A lifting arm's elbow shaft carries the forearm's saddle through two level plates, and this is the upper one, lifted with the load and made 30 times a year. Measured from the shaft axis, with x along the forearm, it fits a 50.03 mm seat and lies on a 90 mm hub with six M8 screws on a 72 mm circle from 0° and three 10 mm dowels on it at 30°, 150° and 270°; the saddle's top spans x = 40 to 130 and y = −199 to −120, with M10 screws at x = 58 and 112 and 10 mm dowels at x = 85, each at y = −158 and −134. A fixed plate leaves 22 mm of height, 36 mm stop buffers on a 120 mm radius arrive at −86° and +10° at the ends of the swing, and an emergency stop puts about 13 kN along x into the saddle joint.

The part is lifted, so I mill it from 6061-T6 plate. At 20 mm thick it clears the fixed plate by 2 mm, and all screw heads sink into counterbores, 9 mm deep for M8 and 11 mm for M10.

The 13 kN acts 146 mm beside the shaft, a turning moment of 1.9 kN m. Screw friction alone shouldn't carry that. Three dowels on a 36 mm radius take about 18 kN each, and up to 22 kN with their direct share. On 16 mm of engaged length that is 138 MPa in the aluminium. Across the dowel itself, 22 kN on 78.5 mm² is 280 MPa of shear. Soft ISO 2338 pins would miss that: at their lowest hardness they shear off at about 240 MPa. So I use through-hardened dowels, ISO 8734 type A, 10 x 30, for the shaft and the saddle alike. At 550 HV or more they bear about 1000 MPa in shear, three and a half times the load. The dowel holes are drilled and reamed through plate, shaft and saddle once these are screwed together, so all dowels share the load.

The outline is a 70 mm radius round the shaft, drawn out to the saddle. Its two slanted edges are tangents to that radius, set so that each lies 18 mm from its buffer's centre, and so just touches it, at the end of the swing.

The part in FreeCAD (millimetres):

```python
"""Upper deck."""

import math
import FreeCAD as App
import Part
from FreeCAD import Vector

FOREARM_Y = -200
ELBOW_RIGHT = -52
ELBOW_LEFT = 128
DECK_T = 20
DECK_R = 70
DECK_PCD = 72
DECK_BORE = 50.06
CLAMP_X = 40
CLAMP_L = 90
CLAMP_GAP = 1
SADDLE_SCREWS, SADDLE_DOWELS = [(x, z) for x in (42, 66) for z in (18, 72)], [(x, CLAMP_L / 2) for x in (42, 66)]
DECK_DOWEL = (10, 30)  # through-hardened, ISO 8734 type A: soft pins could shear off
ELBOW_STOP_R = 120
ELBOW_STOP_ANGLE = 138
SLEEVE_D = 36
CLEAR = {3: 3.4, 4: 4.5, 5: 5.5, 6: 6.6, 8: 9, 10: 11, 12: 13.5, 14: 15.5, 16: 17.5}
SINK = {4: 8, 6: 11, 8: 15, 10: 18, 14: 24, 16: 26}


def polar(r, angle):
    return r * math.cos(math.radians(angle)), r * math.sin(math.radians(angle))


def around(d, count, start=0):
    return [polar(d / 2, start + 360 * k / count) for k in range(count)]


def fit(points, d):
    """Holes for pins, right through the deck, with their lead-in on top."""
    tools = []
    for x, y in points:
        hole = Part.makeCylinder(d / 2, DECK_T + 0.4, Vector(x, y, -1))
        lead_in = Part.makeCone(d / 2, d / 2 + 0.6, 0.6, Vector(x, y, DECK_T - 0.6))
        tools.append(hole.fuse(lead_in))
    return tools


def counterbore(points, m):
    """Holes for cap screws, right through the deck, with their heads sunk in the top."""
    depth = m + 1
    tools = []
    for x, y in points:
        hole = Part.makeCylinder(CLEAR[m] / 2, DECK_T - depth + 1, Vector(x, y, -1))
        head = Part.makeCylinder(SINK[m] / 2, depth + 3, Vector(x, y, DECK_T - depth))
        tools.append(hole.fuse(head))
    return tools


HUB_SCREWS, HUB_DOWELS = around(DECK_PCD, 6), around(DECK_PCD, 3, 30)
DECK_SCREWS, DECK_DOWELS = ([(CLAMP_X + z, FOREARM_Y + x) for x, z in holes] for holes in (SADDLE_SCREWS, SADDLE_DOWELS))

lean = math.degrees(math.acos((DECK_R + SLEEVE_D / 2) / ELBOW_STOP_R))
corners, tangents = [], []
for x, angle in ((CLAMP_X, -ELBOW_STOP_ANGLE - ELBOW_RIGHT - lean), (CLAMP_X + CLAMP_L, ELBOW_STOP_ANGLE - ELBOW_LEFT + lean)):
    nx, ny = polar(1, angle)
    corners.append(Vector(x, (DECK_R - x * nx) / ny, 0))
    tangents.append(Vector(DECK_R * nx, DECK_R * ny, 0))

# A circle round the origin, drawn out on tangents to the corners, which run anticlockwise
sides = Part.makePolygon([
    tangents[0],
    corners[0],
    Vector(CLAMP_X, FOREARM_Y + CLAMP_GAP, 0),
    Vector(CLAMP_X + CLAMP_L, FOREARM_Y + CLAMP_GAP, 0),
    corners[1],
    tangents[1],
])
arc = Part.Arc(tangents[1], Vector(-DECK_R, 0, 0), tangents[0]).toShape()
part = Part.Face(Part.Wire(sides.Edges + [arc])).extrude(Vector(0, 0, DECK_T))

middle = corners[0] + Vector(0, 0, DECK_T / 2)
part = part.makeFillet(12, [e for e in part.Edges if e.CenterOfMass.distanceToPoint(middle) < 0.01])

# The bore has its lead-in on the underside
bore = Part.makeCone(DECK_BORE / 2 + 1, DECK_BORE / 2, 1).fuse(
    Part.makeCylinder(DECK_BORE / 2, DECK_T, Vector(0, 0, 1)))

part = part.cut(
    [bore]
    + counterbore(HUB_SCREWS, 8)
    + counterbore(DECK_SCREWS, 10)
    + fit(HUB_DOWELS + DECK_DOWELS, DECK_DOWEL[0])
)

result = part
Part.show(result)
```
